People service filters on top of an oil tank, beside an open well with pumps in it. Along that edge we need a barrier at foot level, so that no tool or boot slides over.

The edge is straight. It runs 4,216.8 mm between the inner sides of two walkways. Five guardrail posts stand just outside it, the outermost 120 mm from each end. The tank's top is flat and is the datum for heights.

Hoses cross the edge on their way to the tank, the lowest with its underside about 220 mm up. ISO 14122 asks for at least 100 mm of height. Someone may kick it or stand on it. Only 3 are made a year.

A flat bar on edge is all this takes. I saw it to 4,216.8 mm from 152.4 x 6.35 mm S235, so it closes the whole edge in one length with no joint to trip on.

The 152.4 mm height is half as much again as the standard's 100. It still leaves nearly 70 mm under the lowest hose, so nothing chafes on the top edge.

At 6.35 mm the bar is thick enough to weld to the tank's top and to the five posts behind it. Those posts back it up against a kick, so it needs no fold or ribs. The section is a stock size, and there is nothing to drill or cut out.

The model, in build123d:

```python
"""Tank toe. Its middle is the origin, its length runs along Z and Y is up, so the tank's top lies at Y = -76.2."""

from build123d import *

T6 = 6.35
T152 = 152.4
WALL_X = 2360  # half the gauge of the rails that the whole machine runs on
EDGE_BEAM = 101.6
STOOL_IN = 150


def flat_bar(w, h, length, wall=0):
    """Flat bar or box section along Z."""
    with BuildPart() as part:
        with BuildSketch():
            Rectangle(w, h)
            if wall:
                Rectangle(w - 2 * wall, h - 2 * wall, mode=Mode.SUBTRACT)
        extrude(amount=length / 2, both=True)
    return part.part


INNER_EDGE = WALL_X - STOOL_IN - EDGE_BEAM  # from the middle of the edge to the inner side of each walkway
TANK_RAIL_L = 2 * INNER_EDGE
length = TANK_RAIL_L

result = flat_bar(T6, T152, length)
```
